- Closes the front of a 60 mm servo motor, holds its front bearing and seal, and is its mounting flange.
- Datum: mounting face z = 0, +z towards the load.
- Mounting: spigot 50 x 3; four M4 x 20 on a 70 mm circle at 45°, heads 7 mm, put in from behind. Their threads start at z = +5.5.
- The next part bears only on the spigot's face, outside 34 mm. Each screw pulls 1,250 N.
- Bearing 15 x 32 x 9 from z = -11.5 to -2.5, held both ways; seal 15 x 26 x 4 from -1 to +3.
- Motor housing: 60 mm across flats, face at z = -17, with a 56.97 mm spigot 2 mm long.
- Four M3 x 70 tie screws on a 62 mm circle at 60°, 150°, 240° and 330°, heads in front and below the face. Their threads start at z = -67, 8.5 mm deep.
- Potted winding, 38.3 to 53 mm across, reaches z = -13.7. Behind z = -14.6 it closes in to a 30 mm bore, so the bearing boss must end before that.
- Torque 3.82 N m; case to 90 °C; 5,000 a year.

The shape is a flange, a bearing boss and a hollow for the winding, so at 5,000 a year I die-cast it in A380. Outer walls have 1° of draft and cores 2°. Spigot, bearing seat, seal bore and rear register are cast with stock and turned.

The mounting screws pull on corners with nothing in front of them, so the ears bend. I make the flange 6 mm thick, which leaves the M4 x 20 screws 8.5 mm of thread, and fillet the ears' roots: R1.5 beside the flats and R0.8 at the sunk corners, as large as the screw heads allow.

The bearing sits between a shoulder at z = -2.5 and a circlip groove. The tie screws' heads sit 4.2 mm deep in windows that open through the flange's sides. A 3 mm head is then 1.2 mm below the face, and the tip has 7.2 mm of thread. The register is 2.3 mm deep for the 2 mm spigot, so the outer faces meet first.

CAD program (build123d, mm):

```python
"""Front shield."""

from math import cos, hypot, radians, sin, tan
from build123d import *

SLIP = 0.03
EDGE, LEAD_IN = 0.3, 0.5
CAST_STOCK, CAST_FILLET, DRAFT, CORE_DRAFT = 0.5, 0.6, 1, 2
CLEARANCE = {2.5: 2.9, 3: 3.4, 4: 4.5}
FRONT_BEARING = (15, 32, 9)
MOTOR_SEAL = (15, 26, 4)
BORE_CLIP = (33.7, 1.2, 3.2, 5.4)
CLIP_PLAY = 0.1
FRAME, FLAT, WAIST_D, LOBE_R = 60, 39, 61, 1.2
FLANGE_T, CORNER_D = 6, 80
LOBE_FILLET, WAIST_FILLET = 1.5, 0.8  # at the roots of the flange's ears, as large as the screws' heads allow
FRONT_L = 17
PILOT_D, PILOT_H, MOUNT_PCD = 50, 3, 70  # 60 frame servo flange: spigot 50 x 3, four M4 on 70
TIE_PCD = 62
TIE_ANGLE = 60
WINDOW_W, WINDOW_DEPTH = 6.2, 4.2
REGISTER_D = 57
REGISTER_DEPTH = 2.3
SHIELD_ROOM_D = 54
FRONT_WALL = 2.5
FRONT_BOSS_D, FRONT_BOSS_L, FRONT_LIP = 37.5, 14.2, 2.5
FRONT_BEARING_X = -FRONT_LIP - FRONT_BEARING[2]


def polar(r, angle):
    return r * cos(radians(angle)), r * sin(radians(angle))


def circle_of(pcd, first, count=4):
    return [polar(pcd / 2, first + k * 360 / count) for k in range(count)]


def chamfered(outline):
    """(diameter, z) points of an outline whose corners may name a chamfer as a third number."""
    points = []
    for k, (d, z, *size) in enumerate(outline):
        if not size:
            points.append((d, z))
            continue
        for d2, z2, *_ in (outline[k - 1], outline[k + 1]):
            share = size[0] / hypot((d2 - d) / 2, z2 - z)
            points.append((d + (d2 - d) * share, z + (z2 - z) * share))
    return points


def half_section(outside, inside=()):
    """The sketch to revolve about z. Both outlines run with rising z; without an inside the piece is solid."""
    inside = list(inside) or [(0, outside[0][1]), (0, outside[-1][1])]
    loop = [*outside, *inside[::-1]]
    points = chamfered([loop[-1][:2], *loop, loop[0][:2]])[1:-1]
    return Plane.XZ * Face(Wire.make_polygon([(d / 2, z) for d, z in points]))


def lean(height, angle):
    """What a diameter loses over a drafted height."""
    return 2 * height * tan(radians(angle))


def frame_profile():
    """Four flats, with the corners sunk so that a key reaches the flange screws."""
    with BuildSketch() as profile:
        Circle(WAIST_D / 2)
        Rectangle(FRAME, FRAME, mode=Mode.INTERSECT)
        RectangleRounded(FRAME, FLAT, LOBE_R)
        RectangleRounded(FLAT, FRAME, LOBE_R)
        fillet([v for v in profile.vertices() if abs(hypot(v.X, v.Y) - WAIST_D / 2) < 0.01 and max(abs(v.X), abs(v.Y)) < FRAME / 2 - 1], LOBE_R)
    return profile.sketch


def flange_profile(corner=0):
    with BuildSketch() as profile:
        Rectangle(FRAME, FRAME)
        Circle(CORNER_D / 2, mode=Mode.INTERSECT)
        if corner:
            fillet(profile.vertices(), corner)
    return profile.sketch


def groove(d, groove_d, start, width):
    return [(d, start), (groove_d, start), (groove_d, start + width), (d, start + width)]


def bore_groove(clip, end):
    return clip[0], end - clip[1] - CLIP_PLAY, clip[1] + CLIP_PLAY


def cored_ring(outside, inside, mouth, floor):
    """The drafted room between a shield's wall and its bearing boss."""
    loss = lean(abs(mouth - floor), CORE_DRAFT)
    face = Face(Wire.make_polygon([(d / 2, z) for d, z in ((inside, mouth), (outside, mouth), (outside - loss, floor), (inside + loss, floor))]))
    return Plane.XZ * face.fillet_2d(1, [v for v in face.vertices() if abs(v.Y - floor) < 0.01])


def round_edge(part, z, d):
    """The full circle at that height that comes nearest to that diameter."""
    circles = [edge for edge in part.edges().filter_by(GeomType.CIRCLE) if edge.is_closed and abs(edge.arc_center.Z - z) < 0.01]
    return min(circles, key=lambda edge: abs(2 * edge.radius - d))


FRONT_MOUTH = -FRONT_L - CAST_STOCK
FRONT_CLIP_GROOVE = bore_groove(BORE_CLIP, FRONT_BEARING_X)


def ear_root(profile, radius):
    """The fillet round the foot of that profile on the back of the flange, trimmed to the flange's outline."""
    back = Plane.YX.offset(FLANGE_T)
    with BuildPart() as root:
        with BuildSketch(back):
            Circle(CORNER_D)
        extrude(amount=-FLANGE_T)
        extrude(back * profile, 2 * radius, taper=DRAFT)
        fillet(root.faces().sort_by(SortBy.AREA)[-2].inner_wires()[0].edges(), radius)
        extrude(back * flange_profile(LOBE_R), 2 * radius, taper=DRAFT, mode=Mode.INTERSECT)
    return root.part


def ear_roots():
    with BuildSketch() as waist:
        Circle(WAIST_D / 2)
        Rectangle(FRAME, FRAME, mode=Mode.INTERSECT)
    with BuildSketch() as across:
        RectangleRounded(FRAME, FLAT, LOBE_R)
    with BuildSketch() as upright:
        RectangleRounded(FLAT, FRAME, LOBE_R)
    return [ear_root(waist.sketch, WAIST_FILLET), ear_root(across.sketch, LOBE_FILLET), ear_root(upright.sketch, LOBE_FILLET)]


def front_shield_casting():
    """With its machining stock; the die parts at the back of the flange."""
    with BuildPart() as casting:
        extrude(Plane.XY.offset(-FLANGE_T) * flange_profile(LOBE_R), FLANGE_T + CAST_STOCK, taper=DRAFT)
        extrude(Plane.YX.offset(FLANGE_T) * frame_profile(), FRONT_L - FLANGE_T + CAST_STOCK, taper=DRAFT)
        add(ear_roots())
        with BuildSketch(Plane.XY.offset(CAST_STOCK)):  # spigot
            Circle(PILOT_D / 2 + CAST_STOCK + 0.1)
        extrude(amount=PILOT_H, taper=CORE_DRAFT)
        revolve(cored_ring(SHIELD_ROOM_D, FRONT_BOSS_D, FRONT_MOUTH, -FRONT_WALL), Axis.Z, mode=Mode.SUBTRACT)
        seat, lip, floor = FRONT_BEARING[1] - 2 * CAST_STOCK, MOTOR_SEAL[1] - 2 * CAST_STOCK, -FRONT_LIP - CAST_STOCK
        top, boss = PILOT_H + CAST_STOCK, -FRONT_BOSS_L - CAST_STOCK
        revolve(half_section([(FRONT_BOSS_D + 2, FRONT_MOUTH), (FRONT_BOSS_D + 2, boss), (seat, boss), (seat - lean(floor - boss, CORE_DRAFT), floor), (lip - lean(top - floor, CORE_DRAFT), floor), (lip, top)]), Axis.Z, mode=Mode.SUBTRACT)
        fillet([round_edge(casting, CAST_STOCK, PILOT_D), round_edge(casting, floor, seat)], CAST_FILLET)
        with BuildSketch(Plane.XY.offset(-WINDOW_DEPTH)):  # windows for the heads of the tie screws
            with PolarLocations(0, 4), Locations(Vector(polar(TIE_PCD / 2, TIE_ANGLE)) + Vector(0, WINDOW_W / 2)):
                SlotCenterToCenter(WINDOW_W, WINDOW_W, rotation=90)
        extrude(amount=WINDOW_DEPTH + CAST_STOCK, taper=-CORE_DRAFT, mode=Mode.SUBTRACT)
    return casting.part


far, seat = 2 * FRAME, FRONT_BEARING[1]
with BuildPart() as shield:
    add(front_shield_casting())
    pilot = PILOT_D - SLIP
    revolve(half_section([(far, 0), (far, PILOT_H + 1)], [(pilot, 0), (pilot, PILOT_H - EDGE), (pilot - 2 * EDGE, PILOT_H), (0, PILOT_H), (0, PILOT_H + 1)]), Axis.Z, mode=Mode.SUBTRACT)
    floor, clear = -FRONT_L + REGISTER_DEPTH, SHIELD_ROOM_D - 2
    revolve(half_section([(far, FRONT_MOUTH), (far, -FRONT_L), (REGISTER_D + 2 * EDGE, -FRONT_L), (REGISTER_D, -FRONT_L + EDGE), (REGISTER_D, floor)], [(clear, FRONT_MOUTH), (clear, floor)]), Axis.Z, mode=Mode.SUBTRACT)
    revolve(half_section(chamfered([(clear, FRONT_MOUTH), (clear, -FRONT_BOSS_L), (seat, -FRONT_BOSS_L, EDGE), *groove(seat, *FRONT_CLIP_GROOVE), (seat, -FRONT_LIP),
                                    (MOTOR_SEAL[1], -FRONT_LIP), (MOTOR_SEAL[1], PILOT_H - LEAD_IN), (MOTOR_SEAL[1] + 2 * LEAD_IN, PILOT_H)])), Axis.Z, mode=Mode.SUBTRACT)
    with Locations(*circle_of(MOUNT_PCD, 45)):
        Hole(CLEARANCE[4] / 2)
    with Locations(*circle_of(TIE_PCD, TIE_ANGLE)):
        Hole(CLEARANCE[3] / 2)

result = shield.part
```
